- Carries one jaw of a sack gripper and swings it through some 40°.
- Datum: the gripper's middle plane, mm along the shaft.
- Two pillow block bearings, bore 25, with inner rings from 276 to 312 on both sides.
- Three keyed hubs, bore 25, for 8 × 7 keys: the lever's from 104.5 to 184.5; the finger arms' from 187 to 237 and from −253 to −203. All keyways face the same way, and the keys are as long as the hubs.
- An air cylinder pushes the lever at 170 with 1,870 N on an arm of 142 mm: 266 N m, shared by the two finger arms. The sack pushes back on these with about 1 kN, the same way as the cylinder.
- Hubs and bearings are slid on by hand and held by set screws.
- Dusty hall, many thousand strokes a week.
- Two per gripper: 300 a year.

The bearings and hubs fix the diameter at 25 mm, so the question is whether it is strong enough.

The cylinder's push, 120 mm from one bearing and 460 from the other, bends the shaft with 1,870 × 120 × 460 / 580 = 178 N m. The sack's push, 500 N on each finger arm some 70 mm inside its bearing, adds 35. The peak falls in the lever's keyseat, where the section is weakest: 170 N/mm². Half the torque adds 48 in shear. Together that is about 190 N/mm², less than half of what bright C45 bar yields at; its life at the ends of the keyseats is to be tested.

The bar is sawn to 630 mm, which leaves 3 mm beyond each bearing, and ground to 24.96 so that everything slides on. A 0.5 mm chamfer at each end leads it in.

The three keyseats are 8 mm wide and 4 mm deep, with round ends, and 80, 50 and 50 mm long. They are milled in one set-up, because any twist between the outer two would set one end of the finger row ahead of the other.

The model, in CadQuery:

```python
"""Jaw shaft."""

import cadquery as cq

EDGE = 0.5  # chamfer on turned and cut edges
SLIP = 0.04  # play of the shaft in its bearings and hubs

JAW_SHAFT_D = 25
JAW_SHAFT_LONG = 630
JAW_KEY = (8, 7)
JAW_KEYSEAT = 4
JAW_SHAFT_GROUND = JAW_SHAFT_D - SLIP
JAW_PLATE, LEVER_PLATE, SWING_ARM_AT, LEVER_AT = 20, 15, 220, 170
JAW_HUB_OUT = 7
LEVER_HUB_LONG = 80
SWING_HUB_LONG = 50
JAW_ARMS = [(z + thick / 2 + JAW_HUB_OUT - long, long)  # where on the shaft each hub begins, and the hub's length
            for z, thick, long in ((LEVER_AT, LEVER_PLATE, LEVER_HUB_LONG), *((side * SWING_ARM_AT, JAW_PLATE, SWING_HUB_LONG) for side in (1, -1)))]

shaft = (
    cq.Workplane("XY")
    .circle(JAW_SHAFT_GROUND / 2)
    .extrude(JAW_SHAFT_LONG / 2, both=True)
    .faces("<Z or >Z")
    .edges()
    .chamfer(EDGE)
)

for hub_at, long in JAW_ARMS:
    keyseat = (
        cq.Workplane("XZ", origin=(0, JAW_SHAFT_D / 2 - JAW_KEYSEAT, 0))
        .center(0, hub_at + long / 2)
        .slot2D(long, JAW_KEY[0], 90)
        .extrude(-JAW_KEY[1])
    )
    shaft = shaft.cut(keyseat)

result = shaft
```
